A fitting is wanted that joins the top of a landing leg to the underside of a drone's body.

Datum: the point where the leg's axis meets the flat underside of the body. The leg leans 7.5° from upright, its foot outward. It is an aluminium tube of 16 mm, ends 4 mm down its axis, and has a tapped M3 hole on its outer side, 22 mm down. The body has two M4 threads, 17.5 mm ahead of and behind the datum.

The tank and battery hang on the legs, so at full thrust each leg pulls down with about 105 N. In a hard landing it pushes up with 60 N and sideways with 75 N. Expect rain, mud and hosing. The leg must come out for repair. 1,200 a year.

The pull of 105 N must pass from tube to body, and the sideways push must not rock the joint. A socket under a flange does both, moulded in PA6-GF30.

The flange is 4 mm thick and 48 mm long, and its top is cut at 7.5° to the socket. The screws pull it flat on the body while the leg keeps its lean. The mould parts on that slanted face.

The socket holds 30 mm of the tube, nearly two diameters, with a wall of about 3 mm. It is drilled to 16.1 mm after moulding, because a drafted hole would grip only at its inner end. Two gussets run from the flange down the socket and stiffen it along the line of the screws.

An M3 screw through a flat pad on the outer side enters the leg's tapped hole. It carries the pull and sets the leg's direction. A 9 mm hole passes through the top.

The part in CadQuery (millimetres):

```python
"""Leg seat. The origin is the datum; z runs up the leg's axis, so that the body's underside lies aslant, and x points to the outer side."""

import math
import cadquery as cq

DRAFT = 0.7
LEG_D = 16
LEG_LEAN = 7.5
FITTING_D, FITTING_PAD = 21.6, 11.5
SEAT_L, SEAT_FLOOR, SEAT_FLANGE, SEAT_SCREW_Y, SEAT_LOCK = 34, 4, (22, 48, 4), 17.5, 22
SEAT_RIB = [(22.5, -2.6), (22.5, -9), (5, -33)]  # a gusset's edge, from the flange down the socket


def both_sides(half):
    return [*half, *((-x, y) for x, y in reversed(half))]


def downward(z):
    """A workplane at z that faces down; its local axes are y and x."""
    return cq.Workplane("YX", origin=(0, 0, z))


def oblong(w, h, radius):
    return cq.Sketch().rect(h, w).vertices().fillet(radius)


w, length, t = SEAT_FLANGE

# The flange lies along the body's underside
slab = cq.Workplane("XY").box(40, 60, t, centered=(True, True, False)).translate((0, 0, -t))
slab = slab.rotate((0, 0, 0), (0, 1, 0), LEG_LEAN)
seat = downward(4).placeSketch(oblong(w + 3, length, 5)).extrude(14, taper=1).intersect(slab)

# Socket
seat = seat.union(downward(-2).circle((FITTING_D + 0.6) / 2).extrude(SEAT_L - 2, taper=DRAFT))

# Ribs
gusset = cq.Workplane("YZ").polyline(both_sides(SEAT_RIB)).close().extrude(w, both=True)
rib_top, rib_end = SEAT_RIB[0][1], SEAT_RIB[-1][1]
rib = (
    downward(rib_top)
    .placeSketch(oblong(3.4, 2 * SEAT_RIB[0][0], 1))
    .extrude(rib_top - rib_end, taper=DRAFT)
    .intersect(gusset)
)
for x in (-7.6, 7.6):
    seat = seat.union(rib.translate((x, 0, 0)))

# Pad
pad = downward(-2.5).center(0, FITTING_PAD - 2.25).rect(8, 5).extrude(SEAT_L - 8.5, taper=0.6)
seat = seat.union(pad)

# A drilled socket along z, which ends in the drill's point
bore_r = (LEG_D + 0.1) / 2
bore = (
    cq.Workplane("XZ")
    .polyline([
        (0, -SEAT_L),
        (bore_r, -SEAT_L),
        (bore_r, -SEAT_FLOOR),
        (0, -SEAT_FLOOR + bore_r / math.tan(math.radians(59))),
    ])
    .close()
    .revolve(360, (0, 0, 0), (0, 1, 0))
)
seat = seat.cut(bore)

# Screw holes and the lock's hole
seat = seat.cut(downward(2).circle(9 / 2).extrude(SEAT_L + 2))
seat = seat.cut(
    downward(2).pushPoints([(-SEAT_SCREW_Y, -0.3), (SEAT_SCREW_Y, -0.3)]).circle(5 / 2).extrude(10)
)
seat = seat.cut(cq.Workplane("YZ", origin=(0, 0, -SEAT_LOCK)).circle(3.2 / 2).extrude(15))

result = seat
```
